- Connecting rod of a robot's leg: it drives the knee from the crank.
- Crank end: turns on a brass sleeve 4.0 mm in diameter.
- Knee end: turns on an M3 screw, 52.6 mm from the crank end.
- Obstacle: a fixed screw, the leg's hip, with spacers 8 mm across; beside one bar in four it carries an M4 lock nut instead, 8.1 mm across corners. Once a turn its centre comes to 5.0 mm from the line between the two joints, 19.6 mm from the crank end and always on the same side.
- The bar must pass it with about 0.5 mm to spare.
- Load: allow 25 N along the bar, either way.
- 60 turns a minute, dry, indoors.
- Yearly need: 800.

The obstacle shapes this bar. A straight strip 7 mm wide would need 3.5 + 4 = 7.5 mm beside the spacer's centre, and there are only 5.0 mm. So one edge is hollowed with a 9 mm radius, which passes the spacer with 0.55 mm and the nut's corners with 0.5 mm.

What remains at the hollow is 4.0 mm wide, and its middle lies 1.5 mm off the line of force. In 3 mm sheet, 25 N gives 2.1 MPa of direct stress and about 4.8 MPa of bending, 7 MPa together. Acetal carries that easily, and the wide radius avoids a sharp notch.

The holes are 4.2 mm at the crank and 3.2 mm at the knee, each with 0.2 mm of play for dry running on brass and steel. Laser cutting makes the curved edge at no extra cost.

The part in CadQuery (millimetres):

```python
"""Lower bar."""

import math
import cadquery as cq

SHEET = 3                           # extruded, and sold +-0.15
M3_HOLE, M4_HOLE = 3.2, 4.2
UNIT = 0.85
HIP_Y, CRANK_Z, THROW = 38 * UNIT, 7.8 * UNIT, 15 * UNIT
LOWER_BAR = 61.9 * UNIT
ROCKER = 39.3 * UNIT
BAR_W = 7
RELIEF_R, RELIEF_GAP = 9, 0.55      # the lower bar swings to 5 mm from the hip, and is hollowed to pass its spacer or nut
SPACER_D = 8


def polar(centre, radius, angle):
    return (centre[0] + radius * math.cos(math.radians(angle)), centre[1] + radius * math.sin(math.radians(angle)))


def heading(p, q):
    return math.degrees(math.atan2(q[1] - p[1], q[0] - p[0]))


def corner(a, b, opposite):
    """The angle between sides a and b of a triangle."""
    return math.degrees(math.acos((a * a + b * b - opposite * opposite) / (2 * a * b)))


def meet(p, to_p, q, to_q, hand):
    """The point at these distances from p and q: left of p-q for hand = 1, right of it for -1."""
    return polar(p, to_p, heading(p, q) + hand * corner(to_p, math.dist(p, q), to_q))


def bar(length, first_hole=M3_HOLE, relief=None):
    link = (
        cq.Workplane("XY")
        .moveTo(length / 2, 0).slot2D(length + BAR_W, BAR_W)
        .moveTo(0, 0).circle(first_hole / 2)
        .moveTo(length, 0).circle(M3_HOLE / 2)
        .extrude(SHEET)
    )
    if relief:
        link = link.cut(cq.Workplane("XY").moveTo(*relief).circle(RELIEF_R).extrude(SHEET))
    return link


hip = meet((0, 0), math.hypot(HIP_Y, CRANK_Z) - THROW, (LOWER_BAR, 0), ROCKER, 1)  # where it comes nearest

result = bar(LOWER_BAR, M4_HOLE, relief=(hip[0], hip[1] - SPACER_D / 2 - RELIEF_GAP + RELIEF_R))
```
